Design the wheel body that carries a lugged rubber tyre and drives a 7 kg robotic mower over wet lawns. 8,000 a year.

Measured along the axle from the tread's middle, outward positive, in mm:
- Shaft: hexagon 10 across flats from −8 to 11, round 12 behind it, M5 thread in its end. A washer 15 across is drawn onto that end.
- Tyre: bore 88 from −15.5 to 15, to be stretched on; beyond 15 it opens to 91. Behind −15.5 its recess is 98.4 across. Four keyways 3 wide reach radius 47.5, from the rear to 10.5.
- Snap cap: 47 across, crown at 20. Its feet stand at 11; four hooks 8 wide, outside radius 23, catch behind a face at 8.
- Fixed screw heads reach out to −8 between radii 11 and 33.

Loads: 2 N·m steadily, 4.5 N·m at peak, and 80 N radially. Mud, water, fertiliser.

Torque enters through a small hexagon and leaves through a large rim, so the material has to be stiff and strong at the hub. PA6-GF30 is, and moulding forms ribs, rim and cap seat together.

The hub is 19 mm long and fills the hexagon's length. At 4.5 N·m each of six half-flanks takes about 390 N on 2.9 × 19 mm, a mean of 7 MPa and about twice that at the corners. A moulded bore would be drafted and bear at one end only, so it's broached parallel afterwards, to 10.1 mm.

The tyre sits on a 90 mm seat and is stretched by 1 mm in radius. A rear flange of 98 mm and an outer edge of 93 mm hold it sideways, and four keys stop it creeping round.

Walls are 3 mm, but the rim's draft thins it to about 2.5 mm at the rear flange. Eight ribs about 2 mm thick tie hub to rim; they end at −6, so they clear the fixed screw heads by 2 mm. The web between 8 and 11 carries the cap's feet and has four windows for its hooks.

The part in CadQuery (millimetres):

```python
"""Drive wheel. The tyre sits between the flange at the back and the edge of the disc."""

import math
import cadquery as cq

SLIGHT = math.tan(math.radians(0.6))  # draft on ribs, keys and windows
WHEEL_W = 36
RIM_R, RIM_WALL, RIM_FLANGE = 46.5, 3, 2.5
RIM_SEAT_R, RIM_KEYS = 45, 4
WHEEL_WEB, WHEEL_BOSS, WHEEL_RIBS = 8, 17.5, 8
AXLE_HEX = 10
AXLE_PLAY = 0.1
CAP_PROUD = 2
CAP_SEAT_R = 24.3
CAP_LEG_R = 23
CAP_LEG_T = 1.5
CAP_LEG_W = 8
CAP_PLAY = 0.15
CAP_FOOT = 9
CAP_Z = WHEEL_W / 2 + CAP_PROUD


def spokes(count, start, r0, r1, z0, z1, thick):
    """Radial ribs, thick at z0 and thinner toward z1."""
    inset = abs(z1 - z0) * SLIGHT
    rib = (
        cq.Workplane("XY", origin=((r0 + r1) / 2, 0, z0))
        .rect(r1 - r0, thick)
        .workplane(offset=z1 - z0)
        .rect(r1 - r0 - 2 * inset, thick - 2 * inset)
        .loft(ruled=True)
        .val()
    )
    return cq.Workplane("XY").polarArray(0, start, 360, count).eachpoint(lambda loc: rib.moved(loc))


def circle_at(radius, z):
    """A test for the circular edge of this radius at height z."""
    return lambda e: abs(e.radius() - radius) < 0.01 and abs(e.Center().z - z) < 0.01


out, seat = WHEEL_W / 2, CAP_Z - CAP_FOOT
lip, disc, boss, inside = RIM_FLANGE - out, out - RIM_WALL, WHEEL_BOSS / 2, RIM_SEAT_R - RIM_WALL
wheel = (
    cq.Workplane("XZ")
    .polyline([
        (0, seat), (CAP_SEAT_R, seat), (CAP_SEAT_R + 0.1, out - 1.2), (CAP_SEAT_R + 2.4, out),
        (RIM_R, out), (RIM_R, disc), (RIM_SEAT_R, disc - 0.1),
        (RIM_SEAT_R, lip + 0.1), (RIM_R + RIM_FLANGE, lip), (RIM_R + RIM_FLANGE, -out),
        (inside + 0.5, -out), (inside, disc),
        (CAP_SEAT_R + RIM_WALL + 0.2, disc), (CAP_SEAT_R + RIM_WALL, WHEEL_WEB),
        (boss + 0.2, WHEEL_WEB), (boss, -WHEEL_WEB), (0, -WHEEL_WEB),
    ])
    .close()
    .revolve(360, (0, 0), (0, 1))
)
wheel = wheel.edges("%CIRCLE").filter(circle_at(RIM_R, out)).fillet(1)
wheel = wheel.edges("%CIRCLE").filter(circle_at(inside, disc)).fillet(1.5)
wheel = wheel.edges("%CIRCLE").filter(circle_at(CAP_SEAT_R + RIM_WALL + 0.2, disc)).fillet(1)

# Ribs, and the keys that drive the tyre
wheel = (
    wheel
    .union(spokes(WHEEL_RIBS, 22.5, boss - 1, RIM_SEAT_R - 1, WHEEL_WEB + 1, 2 - WHEEL_WEB, 2))
    .union(spokes(WHEEL_RIBS, 22.5, CAP_SEAT_R + 1.5, RIM_SEAT_R - 1, disc + 1, WHEEL_WEB, 2.1))
    .union(spokes(RIM_KEYS, 0, RIM_SEAT_R - 1, RIM_SEAT_R + 2.3, lip - 1, out - 8, 3))
)

# The hexagon bore, right through, so that the washer is drawn onto the shaft's end; windows for the cap's hooks
bore = cq.Workplane("XY").polygon(6, 2 * (AXLE_HEX + AXLE_PLAY) / math.sqrt(3)).extrude(out, both=True)
inner = CAP_LEG_R - CAP_LEG_T - 1
windows = (
    cq.Workplane("XY", origin=(0, 0, WHEEL_WEB - 1))
    .circle(CAP_LEG_R + CAP_PLAY)
    .circle(inner)
    .extrude(seat + 1 - (WHEEL_WEB - 1))
    .intersect(spokes(4, 0, CAP_LEG_R / 2, 2 * CAP_LEG_R, seat + 1, WHEEL_WEB - 1, CAP_LEG_W + 0.6))
)

result = wheel.cut(bore).cut(windows)
```
